- The handgrip of a pillar drill's table crank spins on this part, which also keeps it from coming off.
- Datum: the face of the crank's boss. All distances run outward from it.
- Crank: an M6 hole, 14 mm deep.
- Nut: M6, 5.2 mm thick, tightened against the boss.
- Grip: plastic, 58 mm long, starting at 5.4 mm. Its bore is 8 mm at the crank's end and widens to 9 mm. At 59.4 mm it opens into a recess 10.6 mm across and 4 mm deep. Nothing may stand out of the recess.
- Loads: about 11 N in normal winding. Allow 120 N at mid-grip, 34 mm out, if the lift jams.
- Handled daily with oily hands.
- Quantity: 5,000 a year.

In effect this is a long special screw, so it is made like one: headed cold, thread rolled, and zinc plated.

The grip slides on from the threaded end, so nothing but the head may be thicker than its 8 mm bore. That rules out a collar next to the crank. The separate nut locks the pin instead, and the thread runs on to 6 mm so that the nut can seat.

The shank is 7.8 mm across, which leaves the grip about 0.3 mm of play at its tight end. The head, 10 mm across and 3.5 mm high, lies in the recess. Between nut and head the grip has 0.5 mm of end play, so it spins freely when the nut is tight. A slot in the head holds the pin while the nut is tightened.

The thread is the weak point. Hardened to class 8.8, its 4.8 mm core yields at about 640 x 10.7 / 34 = 200 N at mid-grip, above the 120 N asked, before the nut's own pull is counted.

The part in FreeCAD (millimetres):

```python
"""Grip pin."""

import FreeCAD as App
import Part
from FreeCAD import Vector
from math import sqrt

GRIP_L = 58
GRIP_NECK = 5.2
GRIP_PIN_D = 8
GRIP_THREAD, GRIP_RUN_OUT, GRIP_HEAD_D, GRIP_HEAD_H, GRIP_SLOT = (-10, 6), 1.2, 10, 3.5, (1.2, 1.5)

r, head, end, (slot_w, slot_deep) = GRIP_PIN_D / 2 - 0.1, GRIP_HEAD_D / 2, GRIP_NECK + GRIP_L, GRIP_SLOT
(tip, last), neck = GRIP_THREAD, GRIP_THREAD[1] + GRIP_RUN_OUT
radius = 1  # rim of the head

# half section to revolve, M6 at the tip
side = Part.makePolygon([Vector(x, 0, z) for x, z in [
    (0, tip), (2.4, tip), (3, tip + 0.6), (3, last), (2.7, last), (2.7, neck), (r, neck + 2), (r, end - GRIP_HEAD_H),
    (head, end - GRIP_HEAD_H), (head, end - radius)]])
middle = radius * (1 - sqrt(0.5))
rim = Part.Arc(Vector(head, 0, end - radius),
               Vector(head - middle, 0, end - middle),
               Vector(head - radius, 0, end)).toShape()
top = Part.makePolygon([Vector(head - radius, 0, end), Vector(0, 0, end), Vector(0, 0, tip)])
section = Part.Face(Part.Wire(side.Edges + [rim] + top.Edges))
pin = section.revolve(Vector(0, 0, 0), Vector(0, 0, 1), 360)

# the slot runs out past the head on both sides and above
slot = Part.makeBox(2 * head + 2, slot_w, slot_deep + 1, Vector(-head - 1, -slot_w / 2, end - slot_deep))

result = pin.cut(slot)
Part.show(result)
```
